- Closes the rear of a toy arm's upright turret and leads a 6 mm hose, which comes down inside, out near the foot.
- Datum: top face of the turret's disc, on the centreline.
- Disc: 3 mm thick, with two openings for 6 x 3 mm tabs, 10.5 mm to each side. A washer runs under the disc, so nothing may come through.
- Shelf: 3 mm thick, underside 68.2 mm up. It butts against this piece's front face and sends two 6 x 3 mm tabs through it, 10.5 mm to each side.
- Turret sides: inner faces 38.2 mm apart, rear edges level with this piece's front face.
- Boom: its round end, 12.5 mm in radius, turns on a pivot 139.2 mm up and 13.5 mm ahead of the front face.
- Load: handling and the tug of the hose.
- One a kit, 30,000 a year.

Only the hose and a child's hands load this piece, so it is a plain strip of 3 mm MDF, cut by laser. It is 32 mm wide and 149.2 mm high, which takes it 10 mm past the boom's pivot. Being flat, it leaves the boom's round end 1 mm of clearance.

Four places hold it. Two tabs at the foot go 2.5 mm into the disc, so they stop 0.5 mm short of the running face below. Two slots, 5.9 x 2.9 mm and centred 69.7 mm up, press on to the shelf's tabs and keep the strip from leaning back.

The hose leaves through an arch cut up from the foot, 12 mm wide and 34.2 mm high. That is twice the hose's width, and the height lets it bend outward gradually. The arch ends in a full round, and the foot tabs stand on the legs to each side of it.

CAD program (CadQuery, mm):

```python
"""Turret back, drawn flat: x runs across, y up and z rearward from the front face. The top face of the turret's disc is at y = 53.8."""

import cadquery as cq

T = 3  # bare MDF
GRIP = 0.1  # a slot is this much shorter and narrower than its tab
SUNK = T - 0.5  # a tab that ends inside its slot
DECK_Z = 47
DECK_TOP = DECK_Z + T
SLIP_T = 0.8
DISC_Z = DECK_TOP + SLIP_T
TURRET_Z = DISC_Z + T
WEB_TOP = 122
TURRET_BACK_HALF = 16
TURRET_BACK_TOP = 203
TIE_TAB = 6
TIE_TAB_Y = 10.5
HOSE_ARCH = 12
HOSE_ARCH_TOP = 88


# Tabs on an edge; their round corners lead them in.
tabs = (
    cq.Workplane("XY")
    .pushPoints([(side * TIE_TAB_Y, TURRET_Z) for side in (-1, 1)])
    .box(TIE_TAB, 2 * SUNK, T, centered=(True, True, False))
    .edges("|Z")
    .fillet(min(1.5, SUNK / 4))
)

slots = (
    cq.Workplane("XY")
    .pushPoints([(side * TIE_TAB_Y, WEB_TOP + T / 2) for side in (-1, 1)])
    .rect(TIE_TAB - GRIP, T - GRIP)
    .extrude(T)
)

hose_arch = (
    cq.Workplane("XY")
    .center(0, TURRET_Z)
    .slot2D(2 * (HOSE_ARCH_TOP - TURRET_Z), HOSE_ARCH, 90)
    .extrude(T)
)

back = (
    cq.Workplane("XY", origin=(0, TURRET_Z, 0))
    .box(2 * TURRET_BACK_HALF, TURRET_BACK_TOP - TURRET_Z, T, centered=(True, False, False))
    .edges("|Z")
    .fillet(1)
    .union(tabs)
    .cut(slots)
    .cut(hose_arch)
)

result = back
```
